We need a removable cover for the electronics on top of a spraying drone. It lives in sun, rain, chemical drift and rotor wash, and dealers take it off for repairs.

Take z = 0 at the body's rim, y to the nose. The rim's outer corners are (±60, ±173), (±145, ±88) and (±122, 0). A lip stands 2.8 mm inside that outline, 3.5 mm high. Outside it lies a 1.5 mm foam seal, to be squeezed to 1 mm. Eight M3 inserts sit flush with the rim at (±74, ±142) and (±124, ±66). Their cap screws have nylon sealing washers under the heads, 7 mm across and 0.5 mm thick.

The tallest module covers x ±39, y ±24 and reaches z 22. Others reach z 19 at the tail and z 16 at the nose. Nothing limits the height above them. Make 400 a year.

The cover must shed water, survive sunlight and press its seal evenly. I choose ASA for its weather resistance and mould it in one piece, with a 2.2 mm wall.

Eight bosses with 8 mm feet run down to the body's inserts. They stop the canopy with its edge 1 mm above the rim, so tightening the screws cannot crush the foam further. The wall stays outside the lip.

A skirt leaning 7° follows the rim. Stepped wings and an arched spine stiffen the thin skin and let water run off; the crown stands about 64 mm above the rim, well clear of the modules. Creases are rounded to 3 mm. Screw heads sit in open recesses that draw upward, and the bosses draw downward, so the tool needs no slides.

The two seats at (±74, -142) lie at z 16 above the rim (15 in the program), 2 mm lower than their pair at the nose. The skin there slopes from 17.8 at the screw's axis to 16.6 at the recess's low side, so at z 18 less than half of each washer would bear and water could run into the hole. At z 16 the whole washer bears, and the recess is still 0.6 mm deep at its low side.

CAD program (FreeCAD, mm):

```python
"""Canopy. Here z = 0 is its lower edge, 1 above the body's rim; RIM_Z and CANOPY_Z are heights in the body."""

import math
import FreeCAD as App
import Part
from FreeCAD import Vector

PLAN = ((60, 173), (145, 88), (122, 0))  # a quarter of the rim
DRAFT = 1
RIM_Z = 27
CANOPY_SCREWS, CANOPY_SEATS_H = ((74, 142), (124, 66)), ((17, 15), (14, 24))  # seats toward the nose and toward the tail
CANOPY_Z = 28
CANOPY_WALL = 2.2
SKIRT_H, SKIRT_LEAN, CROWN_H, SPINE_R, SPINE_W, CREASE_R = 15, 7, 63, 346, 57, 3
AFT_WING, FORE_WING = ((57, -173, 12.5), (142, -89, 16.5), (75, -1, 51)), ((78, 8, 44), (118, -4, 29), (80, 140, 19))


def sin(angle):
    return math.sin(math.radians(angle))


def cos(angle):
    return math.cos(math.radians(angle))


def tan(angle):
    return math.tan(math.radians(angle))


def four(x, y):
    return [(x, y), (-x, y), (-x, -y), (x, -y)]


def rod(d, start, end, draft=0):
    """A round bar; with draft it narrows toward its end."""
    start = Vector(*start)
    way = Vector(*end) - start
    if draft:
        return Part.makeCone(d / 2, d / 2 - way.Length * tan(draft), way.Length, start, way)
    return Part.makeCylinder(d / 2, way.Length, start, way)


def facet(at, bearing, rise):
    """A plane (point, normal) whose outside looks toward that bearing, so many degrees above the level."""
    return Vector(*at), Vector(cos(rise) * cos(bearing), cos(rise) * sin(bearing), sin(rise))


def shifted(plane, distance):
    at, normal = plane
    return at + normal * distance, normal


def faceted(solid, planes, inset=0):
    for plane in planes:
        at, normal = shifted(plane, -inset)
        solid = solid.cut(Part.makeCylinder(2000, 2000, at, normal))
    return solid.Solids[0]


def rounded(core, radius):
    return core.makeOffsetShape(radius, 0.0001, inter=True, join=0)


def rounded_facets(planes, inset, edge):
    core = faceted(Part.makeBox(800, 800, 500, Vector(-400, -400, -200)), planes, edge)
    return rounded(core, edge - inset)


def both_sides(facets):
    return [facet((side * x, y, z), bearing if side > 0 else 180 - bearing, rise) for (x, y, z), bearing, rise in facets for side in ((1, -1) if x else (1,))]


def plan(inset, z):
    half = [*PLAN, *((x, -y) for x, y in PLAN[1::-1])]
    corners = [Vector(x, y, 0) for x, y in half + [(-x, -y) for x, y in half]][::-1]
    face = Part.Face(Part.makePolygon([*corners, corners[0]]))
    return face.makeOffset2D(-inset, join=2).Faces[0].OuterWire.translated(Vector(0, 0, z))


def through(a, b, c):
    a, b, c = Vector(*a), Vector(*b), Vector(*c)
    normal = (b - a).cross(c - a)
    normal.normalize()
    return a, normal if normal.z > 0 else normal * -1


def skirt(way):
    """The leaning faces round the half of the canopy toward the nose (1) or the tail (-1)."""
    corners = [(0, PLAN[0][1]), *PLAN]
    return both_sides([((x0, way * y0, 0), math.degrees(math.atan2(way * (x1 - x0), y0 - y1)), SKIRT_LEAN) for (x0, y0), (x1, y1) in zip(corners, corners[1:])])


def spine(inset):
    top, w = CROWN_H - inset, SPINE_W - inset / 2
    crown = Part.Arc(Vector(-w, 0, top - 3), Vector(0, 0, top), Vector(w, 0, top - 3)).toShape()
    sides = Part.makePolygon([Vector(w, 0, top - 3), Vector(w + 30, 0, top - 33), Vector(w + 30, 0, -40),
                              Vector(-w - 30, 0, -40), Vector(-w - 30, 0, top - 33), Vector(-w, 0, top - 3)])
    section = Part.Face(Part.Wire([crown, *sides.Edges]))
    centre, axis = Vector(0, 0, CROWN_H - SPINE_R), Vector(1, 0, 0)
    arch = section.rotated(centre, axis, -35).revolve(centre, axis, 70)
    return faceted(arch, [*skirt(1)[:3], *skirt(-1)[:3], facet((0, 0, -8), 0, -90)], inset)


def canopy_form(inset):
    """The canopy's skin with its creases blended, or with an inset the room under it: a skirt, two pairs of stepped wings and an arched spine."""
    floor, root = facet((0, 0, -8), 0, -90), facet((SPINE_W - 6, 0, 0), 180, 0)
    halves = [[*skirt(way), floor, facet((0, 0, SKIRT_H), 0, 90), facet((0, -way * 30, 0), -way * 90, 0)] for way in (1, -1)]
    aft = [*skirt(-1), floor, root, through(*AFT_WING), facet(AFT_WING[2], 58, 42), facet((125, -31, 35), 8, 45)]
    fore = [*skirt(1), floor, root, through(*FORE_WING), facet((114, 4, 28), 12, 42), facet((0, -30, 0), -90, 0), shifted(through(*AFT_WING), -1), facet((0, 170, 13), 90, 66)]
    skirts, wings = ([rounded_facets(planes, inset, CREASE_R) for planes in kind] for kind in (halves, (aft, fore)))
    mirrored = [wing.mirror(Vector(0, 0, 0), Vector(1, 0, 0)) for wing in wings]
    form = skirts[0].multiFuse([skirts[1], *wings, *mirrored, rounded(spine(CREASE_R), CREASE_R - inset)])
    return form.common(Part.makeBox(800, 800, 300, Vector(-400, -400, -1 if inset else 0)))


def canopy_screws():
    """Each screw's seat on the canopy."""
    return [(x, y, heights[y < 0]) for corner, heights in zip(CANOPY_SCREWS, CANOPY_SEATS_H) for x, y in four(*corner)]


def make_canopy():
    room = canopy_form(CANOPY_WALL).cut([rod(9.8, (x, y, z + 8), (x, y, -2), DRAFT) for x, y, z in canopy_screws()])
    canopy = canopy_form(0).cut(room)
    canopy = canopy.common(Part.makeLoft([plan(0.2, 0), plan(0.2 + 70 * tan(0.6), 70)], True, True))
    canopy = canopy.multiFuse([rod(8, (x, y, 0), (x, y, RIM_Z - CANOPY_Z)) for x, y, _ in canopy_screws()])
    canopy = canopy.cut([hole for x, y, z in canopy_screws() for hole in (rod(7.4, (x, y, z), (x, y, z + 6), -3), rod(4.1, (x, y, z), (x, y, -2), -0.6))])
    return canopy.removeSplitter()


result = make_canopy()
Part.show(result)
```
